Each half of an ice resurfacer's water rides in a polyethylene tank with 8 mm walls, 400 mm high and about 540 kg full, which needs a floor over an open frame. From the tank's rear inner corner (x forward, y outward, mm) its plan runs (0,0), (0,600), (245,600), (245,715), (1465,715), (1465,460), (2200,460), (2200,0); level beneath lie a rail at y 340 to 420, 60 mm bars inside it at x 465, 1095, 1715 and 2015, and 60 mm arms outside it at x 465, 1095 and 1345. M8 strap bolts enter the arms at x 465 and 1345, y 748, an outlet flange of 66 mm projects 4 mm below the tank at (390,230), and the other tank mirrors this one across y 0, so 80 wet-service floors are needed a year.

A flat sheet can be turned over, so one shape serves both tanks. It is laser-cut from 3 mm S235, painted black against rust, and follows the tank's plan, stopping 1 mm short of the centreline so that the two sheets do not collide. Two tabs, 60 mm wide, reach out to the strap bolts, which then hold tank and floor together through 9 mm holes.

The outlet gets a slot 80 mm wide and 124 long, 7 mm clear of the flange at each side.

Full, the water presses with 3.9 kPa. The worst place is the rear inner corner, which reaches 340 mm in from the rail with no bar under its rear edge. If the sheet carried that alone as a cantilever, it would see 150 MPa and sag about 14 mm. The tank's 400 mm high walls bridge much of it, but this corner is the one to watch.

The model, in build123d:

```python
"""Tank cradle. The floor under one tank; the straps' bolts pass its tabs.
The tank's rear inner corner lies at (155, 0) here, so every x is 155 more than in the brief."""

from build123d import *

CLEAR = {3: 3.4, 4: 4.5, 5: 5.5, 6: 6.6, 8: 9, 10: 11, 12: 13.5, 16: 17.5}  # ISO 273, medium


def grid(xs, ys, *more):
    return [(x, y, *more) for x in xs for y in ys]


def outline(edge, r=0):
    """The face inside an outline, with its corners rounded by r."""
    with BuildSketch() as sketch:
        with BuildLine():
            last, through = edge[0], []
            for item in [*edge[1:], edge[0]]:
                if isinstance(item, list):
                    through = item
                    continue
                if len(through) > 1:
                    Spline(last, *through, item)
                elif through:
                    ThreePointArc(last, through[0], item)
                else:
                    Line(last, item)
                last, through = item, []
        make_face()
        if r:
            fillet(sketch.vertices(), r)
    face = sketch.face()
    return face if face.normal_at().Z > 0 else -face


def slot(x, y, d, along=0, up=0):
    """A hole of diameter d, drawn out that far to each side."""
    run = Vector(along, up)
    tip = run.normalized() * (d / 2)
    side = tip.rotate(Axis.Z, 90)
    at = lambda v: (x + v.X, y + v.Y)
    return [at(-run - side), at(run - side), [at(run + tip)], at(run + side), at(side - run), [at(-run - tip)]]


def plate(edge, t, holes=(), windows=(), r=0, window_r=0):
    """A flat piece, with holes (x, y, d) and windows."""
    with BuildPart() as part:
        extrude(outline(edge, r), t)
        for window in windows:
            extrude(outline(window, window_r), t, mode=Mode.SUBTRACT)
        for x, y, d in holes:
            with Locations((x, y, t)):
                Hole(d / 2)
    return part.part


STRAP_XS = (620, 1500)
STRAP_FOOT_Y = 748
TANK_PLAN = [(155, 0), (155, 600), (400, 600), (400, 715), (1620, 715), (1620, 460), (2355, 460), (2355, 0)]
CRADLE_T = 3
OUTLET_X = 545
OUTLET_Y = 230

y, foot = TANK_PLAN[3][1], STRAP_FOOT_Y + 22
tabs = [p for x in STRAP_XS for p in ((x - 30, y), (x - 30, foot), (x + 30, foot), (x + 30, y))]

result = plate([(TANK_PLAN[0][0], 1), *TANK_PLAN[1:4], *tabs, *TANK_PLAN[4:7], (TANK_PLAN[7][0], 1)], CRADLE_T, grid(STRAP_XS, (STRAP_FOOT_Y,), CLEAR[8]), [slot(OUTLET_X, OUTLET_Y - 22, 80, up=22)], r=5)
```
